When a prosthetic wrist is unlocked, a sprung cross pin drops between lobes and brings the hand back to the middle. This part carries the pin and passes the spring's force to it.
- Moves between two aluminium cheeks 8 mm apart, whose slots guide the pin; stroke 1.65 mm.
- Holds a 3 mm hardened pin, 24 mm long, square across the bore's axis and centred on it. The pin may not creep out sideways. At rest the heads of the wrist's hinge pins stand 0.1 mm beyond its ends.
- The compression spring is 7.4 mm outside, 4.6 mm inside, 18.8 mm long when free, with 27 N/mm. It bears on a wall 18.15 mm behind the pin's axis at rest.
- At rest the spring should press with 80 to 90 N, and it must stay centred.
- No lubrication after assembly; -10 to 60 °C.
- 300 a year.

Only the hardened pin slides, in the slots and over the lobes, with grease put on at assembly. Acetal would run dry on a cheek if the body ever touched one, and the load is light for it: at full stroke the spring gives 27 × 4.8 = 130 N, which is 6 MPa on the pin's seat. The part is round but for one cross hole, so it is turned from rod and then reamed in a jig.

The body is 7.2 mm in diameter, 0.4 mm clear of each cheek, so the slots alone guide it by its pin. Its rear face lies 2.5 mm behind the pin's axis. That leaves the spring 15.65 mm, so it is compressed by 3.15 mm and presses with 85 N.

A spigot, 4.4 mm in diameter and 3 mm long, stands inside the spring and centres it. The cross hole is 0.05 mm under the pin's size, so the pin is held by a press fit. Acetal relaxes: after years at 60 °C its modulus is down to some 600 MPa, and the fit presses with only about 3 MPa. On 65 mm², with a friction of only 0.1, since the pin carries grease into the hole, that still holds about 20 N, and the pin weighs 1.3 g. At rest the heads of the hinge pins stop it too; with the hand bent it stands clear of them, and the fit holds it alone. The front edge has a 0.8 mm chamfer.

The model, in CadQuery:

```python
"""Centring pusher. Carries the centring pin across it; its spigot stands in the spring."""

import cadquery as cq

PLAY = 0.05
CENTRING_PIN = (3, 24)
PUSHER = (7.2, 2.5)
PUSHER_SPIGOT = (4.4, 3)

r, half, spigot, end = PUSHER[0] / 2, PUSHER[1], PUSHER_SPIGOT[0] / 2, PUSHER[1] + PUSHER_SPIGOT[1]
pusher = (
    cq.Workplane("XZ")
    .polyline([(0, -half), (r - 0.8, -half), (r, 0.8 - half), (r, half), (spigot, half), (spigot, end - 0.5), (spigot - 0.5, end), (0, end)])
    .close()
    .revolve(360, (0, 0), (0, 1))
)
bore = cq.Workplane("XZ").circle((CENTRING_PIN[0] - PLAY) / 2).extrude(PUSHER[0], both=True)

result = pusher.cut(bore)
```
